- One is needed on the left and one on the right of a motor's rear end, to hold an air shroud and fan.
- Datum: the motor's rear face, distances rearward; sideways and up from the axis.
- Motor: M5 threads in the rear face, 56 mm sideways, 28 mm above and below the axis. For 12 mm ahead of that face, the motor reaches no more than 62.5 mm sideways.
- Fan plate: rests against a plane 67 mm sideways, with the shroud outside it. Three M5 screws come from outside: two at 47 mm up, 2 and 32 mm back; one at 47 mm down, 17 mm back. The inside cannot be reached with a spanner then.
- An encoder cover reaches 45.5 mm sideways.
- Load on each: half of 1.9 kg, with vibration of 25 m/s² on top of its weight.
- 6,000 a year, in the cooling air.

The part joins two planes at a right angle, so it is sheet with one bend: 2 mm DC01, laser-cut and zinc plated.

The web is 46 x 110 mm and lies along the shroud's side. The foot is 70 mm wide and 18 mm high, with two 5.5 mm holes. It ends 49 mm from the axis, 3.5 mm clear of the encoder cover. Two 2.5 mm reliefs separate the bend from the web beside it, which runs on past the foot to carry the screw that sits only 2 mm back.

Only three nuts are needed, but the web has six holes, mirrored up and down. The same piece then fits left and right. The holes are 6.4 mm, for press-in M5 nuts, since nobody can hold a nut inside.

The load is 0.95 x (9.8 + 25) = 33 N. Acting along the motor's axis, on the 11 mm from web to bolts, it stresses the foot, across its two holes, to 33 x 11 / 39.3 = 9 MPa.

The part in build123d (millimetres):

```python
"""Stay. One piece for both sides: its web's outside is z = 0, and its foot bolts to the motor's rear face.

x = 0 lies 17 mm behind that face, +x points forward and +z toward the motor's axis.
"""

from build123d import *

HOUSING_X, HOUSING_L = -12, 222
REAR_X = HOUSING_X - HOUSING_L
BRACKET_T = 12
STAY_BOLTS = [(sx * 56, sy * 28) for sx in (1, -1) for sy in (1, -1)]
BACK_X = REAR_X - BRACKET_T
SHROUD = 140
SHROUD_T = 1.5
SCREW_X, SHROUD_SCREWS = -263, [(-15, 47), (15, 47), (0, -47)]
STAY_T, STAY_L, STAY_W, FOOT_W, FOOT_H, RELIEF = 2, 46, 110, 70, 18, 2.5
CLINCH_HOLE = {3: 4.2, 5: 6.4}
STAY_Y = SHROUD / 2 - 2 * SHROUD_T
CLEAR = {3: 3.4, 4: 4.5, 5: 5.5, 6: 6.6}


def folded(points, thickness, radius, plane=Plane.XY):
    """The section of a bent sheet. The points run along its outside, turning left."""
    with BuildSketch(plane) as section:
        with BuildLine():
            FilletPolyline(*points, radius=radius + thickness)
            offset(amount=thickness, side=Side.LEFT)
        make_face()
    return section.sketch


FOOT_AT = BACK_X - SCREW_X
STAY_HOLES = [(x, sy * y) for x, y in SHROUD_SCREWS for sy in (1, -1)]
FOOT_HOLES = [(y, STAY_Y - x) for x, y in STAY_BOLTS[:2]]
STAY_CORNER_R = 3

root = FOOT_AT - 3 * STAY_T
with BuildPart() as stay:
    with BuildSketch():
        RectangleRounded(STAY_L, STAY_W, STAY_CORNER_R)
        with Locations((root, 0)):
            Rectangle(STAY_L, FOOT_W + 2 * RELIEF, align=(Align.MIN, Align.CENTER), mode=Mode.SUBTRACT)
        with Locations(*STAY_HOLES):
            Circle(CLINCH_HOLE[5] / 2, mode=Mode.SUBTRACT)
    extrude(amount=STAY_T)
    extrude(folded([(root, 0), (FOOT_AT, 0), (FOOT_AT, FOOT_H)], STAY_T, STAY_T, Plane.XZ), FOOT_W / 2, both=True)
    with BuildSketch(Plane.YZ.offset(FOOT_AT)):
        with Locations(*FOOT_HOLES):
            Circle(CLEAR[5] / 2)
    extrude(amount=-STAY_T, mode=Mode.SUBTRACT)

result = stay.part
```
